The body of a warehouse robot has a low sheet-steel band round each end. Between its corners the band needs holding to the floor plate at two places.

- Datum: the floor plate's top, at the band's inner face; distances run inward and up.
- Band: 2 mm steel, curved to an inner radius of about 1,109, reaching up to 69. A ledge closes it from 66 upward.
- Floor plate: an M5 thread, 37 inward, reached from above.
- It stays with the band when that is taken off for service.
- Load: knocks through a foam bumper on the band's outside, at creeping speed. It carries no weight.
- Nothing may show on the outside of the band.
- Indoors, washed now and then; 800 a year.

A small angle of 3 mm S355, laser-cut and bent once, does this. It is 40 mm wide. Over that width the band's curve stands off a flat back by only 20² / (2 x 1,109) = 0.2 mm, so the upright needs no rolling and a weld closes the gap.

The upright is 40 mm high, well below the ledge, and leaves room to weld along its edges from inside, where nothing shows. The foot reaches 46 mm inward, 9 mm past its hole. That hole is 5.5 mm for the M5 screw and far enough from the band for a straight key.

Since it is welded on, the foot comes away with the band after one screw. It gets its powder coat together with the band, so the weld is covered as well.

The part in OpenSCAD (millimetres):

```openscad
// Skirt foot.
//
// y points up from the floor plate's top. The back lies on z = 0, against the band, and the foot runs inward along -z.

$fn = 96;

CLEAR_5 = 5.5;
BRACKET_T = 3;  // thickness of the sheet; inner radius of the bend the same
POST_W = 40;
POST_FOOT = 46;
POST_FOOT_HOLE = 37;
SKIRT_FOOT_H = 40;

eps = 0.01;

function arc(centre, r, from, to, steps = $fn / 4) =
    [for (i = [0:steps])
        let (a = from + (to - from) * i / steps)
        centre + r * [cos(a), sin(a)]];

// The section of bent sheet, its outer corner at the origin.
module bent_section(foot, height, thickness = BRACKET_T, radius = BRACKET_T) {
    outer = radius + thickness;
    centre = [outer, -outer];
    polygon(concat(
        [[0, -foot]],
        arc(centre, outer, 180, 90),
        [[height, 0], [height, -thickness]],
        arc(centre, radius, 90, 180),
        [[thickness, -foot]]
    ));
}

module skirt_foot() {
    difference() {
        rotate([90, 0, 90])
            linear_extrude(POST_W, center = true)
                bent_section(POST_FOOT, SKIRT_FOOT_H);
        translate([0, -eps, -POST_FOOT_HOLE])
            rotate([-90, 0, 0])
                cylinder(h = BRACKET_T + 2 * eps, d = CLEAR_5);
    }
}

skirt_foot();
```
